Close the rear of a robot elbow's motor and hold its rotor. Zero is the housing's seat, z to the rear; sizes in mm.

- Housing: 89 pilot bore, 3.3 deep; six M4 threads on a 98 circle from 30°; 108 bore behind the seat. The seat is a ring out to 92 and six ribs, 8.8 wide, at the threads.
- Stator: 85 across, up to z -1.
- Windings: 80.6 across, up to z 4.5. At 240° their tab for the leads, 10.5 wide, reaches out to radius 46.5 at z 2 to 4.
- Rotor bearing: 52 × 7, front face at z 5.5.
- Brake star: turns at z 19.5, 69 across. At 120°, radius 33.5, a hardened bush 12 × 10 guides its locking pin, top at z 18.5. The pin takes about 60 N sideways, more in a shock.
- Encoder plate: lies at z 22.5, held by four M4 studs, 5 long below it, on a 96 circle from 45°.
- Wires up to 3 thick pass at 0°, radius 49; three 2 mm motor leads at 240°, radius 45.

The motor runs warm, and heat from the plate must reach the housing. Quantity: 1,000 a year.

Rotor and housing have to share one axis, so the part is a bell turned from 6061-T6, which also conducts heat well. A 3 mm spigot of 88.98 mm centres it in the housing.

The floor, 13 mm thick, clears the windings by 1 mm. It holds the bearing in a 52.02 mm seat and the pin's bush in a 12.06 mm hole. Warm aluminium would grow away from a pressed steel ring, so both seats have play for retaining compound. The bearing's seat also leaves 0.15 mm lengthwise for the stack's tolerances. A 1.5 mm vent runs on below the bush.

The outer wall, 106 mm across, carries screw holes, studs and plate, and leads the plate's heat straight down to the housing. Above the floor it forms a rim 4 mm high round an 81 mm pocket, which fences the turning star off from the wires.

Two milled bays, 14 mm wide, let wires and motor leads pass. The leads' bay goes deeper below the floor, where they leave the windings.

The part in CadQuery (millimetres):

```python
"""Medium carrier. Here z counts from the housing's front face: the housing's seat, the brief's zero, lies at z = 87."""

import math
import cadquery as cq

PITCH = {2: 0.4, 2.5: 0.45, 3: 0.5, 4: 0.7, 5: 0.8, 6: 1, 8: 1.25}
TAP_DRILL = {2: 1.6, 2.5: 2.05, 3: 2.5, 4: 3.3, 5: 4.2, 6: 5, 8: 6.8}
CLEARANCE = {2: 2.4, 2.5: 2.9, 3: 3.4, 4: 4.5, 5: 5.5, 6: 6.6, 8: 9, 10: 11}
CLOSE = 0.02  # play of the spigots that centre the gear and the rotor, which are finish-turned to H7/g6
SEAT, END_FLOAT = 0.02, 0.15  # play of a bearing's bonded outer ring: H7, and lengthwise at the rear one, which takes up the stack's tolerances
BOND = 0.06  # play of a bonded seat
EDGE, LEAD = 0.3, 0.5  # broken edge, lead-in
TAIL_BEARING, WALL, POCKET, PLATE = (40, 52, 7), 13, 81, 3
PIN_R, BUSH = 33.5, (12, 10)
PIN_VENT = 1.5
CARRIER_PILOT, CARRIER_SPIGOT = 4, 3  # over the motor's diameter, and its length
PLATE_RISE, BAY_CORNER = 4, 4
WIRE = 3
BRAKE_ANGLE = 120
LEADS_ANGLE = 240
RIBS, RIB_PHASE = 6, 30

MAIN_DEEP, CUP_LONG, SPLINE_WIDE = 12, 22, 10
SEAL, SHOULDER, BEARING = (40, 52, 5), 1.5, (40, 52, 7)
MOTOR, STACK, OVERHANG, RIM = 85, 23, 5.5, 2.2
LEADS_D, LEADS_R = 2, 45
SLEEVE, CARRIER, NOTCH = 92, 106, 14
CARRIER_PCD, CARRIER_SCREW = 98, (4, 30)
PILLAR_PCD, PILLARS, PILLAR = 96, (45, 135, 225, 315), 4

# the heights of the stack over the housing's front face
CUP_Z = MAIN_DEEP - 1
SPLINE_Z = CUP_Z + CUP_LONG
WALL_Z = SPLINE_Z + SPLINE_WIDE
BEARING_Z = WALL_Z + SEAL[2] + SHOULDER
MOTOR_Z = BEARING_Z + BEARING[2]
STACK_Z = MOTOR_Z + 1 + OVERHANG
DECK_Z = STACK_Z + STACK + 1
TAIL_Z = DECK_Z + OVERHANG
CARRIER_Z = TAIL_Z + WALL
PLATE_Z = CARRIER_Z + PLATE_RISE


def polar(r, angle):
    return r * math.cos(math.radians(angle)), r * math.sin(math.radians(angle))


def spaced(count, phase=0):
    return [phase + k * 360 / count for k in range(count)]


def circle_of(pcd, angles):
    """Places on a bolt circle."""
    return [polar(pcd / 2, a) for a in angles]


def contour(*corners):
    """A closed turned contour from corners (diameter, z[, chamfer]), as points (r, z)."""
    points = []
    for before, (d, z, *cut), after in zip((corners[-1], *corners), corners, (*corners[1:], corners[0])):
        here = cq.Vector(d / 2, z)
        if not cut:
            points.append((here.x, here.y))
            continue
        for p in (before, after):
            end = here + (cq.Vector(p[0] / 2, p[1]) - here).normalized() * cut[0]
            points.append((end.x, end.y))
    return points


def thread_depth(m, engaged):
    return math.ceil(2 * (engaged + 1.5 * PITCH[m])) / 2


def core_depth(m, deep):
    return deep + math.ceil(4 * PITCH[m]) / 2


def holes(places, z, d, deep):
    return cq.Workplane("XY", origin=(0, 0, z)).pushPoints(places).circle(d / 2).extrude(-deep)


def tapped(places, z, m, deep):
    """Blind tapped holes: the thread, and the core hole under it."""
    return holes(places, z, m, deep).union(holes(places, z, TAP_DRILL[m], core_depth(m, deep)))


def bay(angle, floor, wide, top=300):
    """A flat-bottomed notch, open to the rim, that reaches in to the radius floor and up to top."""
    return (
        cq.Workplane("XY", origin=(0, 0, top))
        .center(floor + 50, 0)
        .rect(100, wide)
        .extrude(-600)
        .edges("|Z")
        .fillet(BAY_CORNER)
        .rotate((0, 0, 0), (0, 0, 1), angle)
    )


def carrier_contour():
    """A bell that centres in the housing and holds the rotor's rear bearing. Its rim fences the brake star off from the wires."""
    b, pilot, low = TAIL_BEARING, MOTOR + CARRIER_PILOT - CLOSE, DECK_Z - CARRIER_SPIGOT
    lip, floor = b[1] - 0.3 * (b[1] - b[0]), TAIL_Z + b[2] + END_FLOAT
    return contour(
        (MOTOR + 0.6, low, EDGE),
        (pilot, low, EDGE),
        (pilot, DECK_Z),
        (CARRIER, DECK_Z, LEAD),
        (CARRIER, PLATE_Z, LEAD),
        (POCKET, PLATE_Z, EDGE),
        (POCKET, CARRIER_Z),
        (lip, CARRIER_Z, EDGE),
        (lip, floor),
        (b[1] + SEAT, floor),
        (b[1] + SEAT, TAIL_Z, EDGE),
        (MOTOR - RIM, TAIL_Z),
        (MOTOR - RIM, DECK_Z),
        (MOTOR + 0.6, DECK_Z),
    )


wire_r = SLEEVE / 2 + 1.5 + WIRE / 2  # the radius at which wires rise past carrier, plate and board
leads_floor = LEADS_R - LEADS_D / 2 - 1
stud = 2 * PILLAR
pillar_thread = thread_depth(PILLAR, stud - PLATE)
pin_place = polar(PIN_R, BRAKE_ANGLE)

result = (
    cq.Workplane("XZ")
    .polyline(carrier_contour())
    .close()
    .revolve(360, (0, 0, 0), (0, 1, 0))
    .cut(holes(circle_of(CARRIER_PCD, spaced(RIBS, RIB_PHASE)), PLATE_Z, CLEARANCE[CARRIER_SCREW[0]], 50))
    .cut(tapped(circle_of(PILLAR_PCD, PILLARS), PLATE_Z, PILLAR, pillar_thread))
    .cut(holes([pin_place], CARRIER_Z, BUSH[0] + BOND, BUSH[1]))
    .cut(holes([pin_place], CARRIER_Z, PIN_VENT, WALL))
    .cut(bay(0, wire_r - WIRE / 2 - 1, NOTCH))
    .cut(bay(LEADS_ANGLE, leads_floor, NOTCH))
    # lets the tab of the windings out
    .cut(bay(LEADS_ANGLE, MOTOR / 2 - RIM - BAY_CORNER - 1, NOTCH, TAIL_Z))
)
```
